This is the upright of a floor pedestal that carries a six-axis arm in a washed-down room.

- Datum: the pedestal's vertical axis, on the upper face of its floor plate.
- The underside of the top plate lies 405.95 mm above.
- Under the top plate, four M20 threads come out at y = ±247 mm and a drain at x = −230 mm. All must stay free.
- The floor plate has a 300 mm round opening on the axis.
- On each of four sides, two 9.5 mm ribs, 220 mm high, meet the upright 140 mm either side of the centre line and need a flat face there.
- Load from above: 11,000 N m of tipping in any direction, 4,000 N m of twist.
- Daily hosing with detergent.
- Yearly need: 300.

A standard square tube gives four flat faces for the ribs and a closed section against twist, with two saw cuts as its only shaping. Stainless 304 welds to the plates and bears the wash unpainted.

I take 400 mm outside. The faces then lie at 200 mm, 47 mm inside the line of the M20 bolts, so the bolts pull close to the tube, and the drain at 230 mm stays open. The tube also stands wholly outside the 300 mm opening.

With a 6 mm wall, bending square to a face gives 11,000 N m / 1.20 × 10⁶ mm³ = 9 MPa. Toward a corner, which lies 277 mm out, it gives 11,000 N m × 277 mm / 2.40 × 10⁸ mm⁴ = 13 MPa. Twist gives about 2 MPa. Strength is no question; the width comes from the support of the top plate. The 15 mm corner radius leaves each face flat to 185 mm from its middle, well past the ribs at 140 mm. The length is the full gap, 405.95 mm, with square ends.

The part in CadQuery (millimetres):

```python
"""Column."""

import cadquery as cq

PEDESTAL_HEIGHT = 450
PEDESTAL_PLATE = 19.05
TOP_PLATE = 25
COLUMN, COLUMN_WALL, COLUMN_R = 400, 6, 15
COLUMN_LENGTH = PEDESTAL_HEIGHT - PEDESTAL_PLATE - TOP_PLATE

inner = COLUMN - 2 * COLUMN_WALL

window = (
    cq.Workplane("XY")
    .rect(inner, inner)
    .extrude(COLUMN_LENGTH)
    .edges("|Z")
    .fillet(COLUMN_R - COLUMN_WALL)
)

result = (
    cq.Workplane("XY")
    .rect(COLUMN, COLUMN)
    .extrude(COLUMN_LENGTH)
    .edges("|Z")
    .fillet(COLUMN_R)
    .cut(window)
)
```
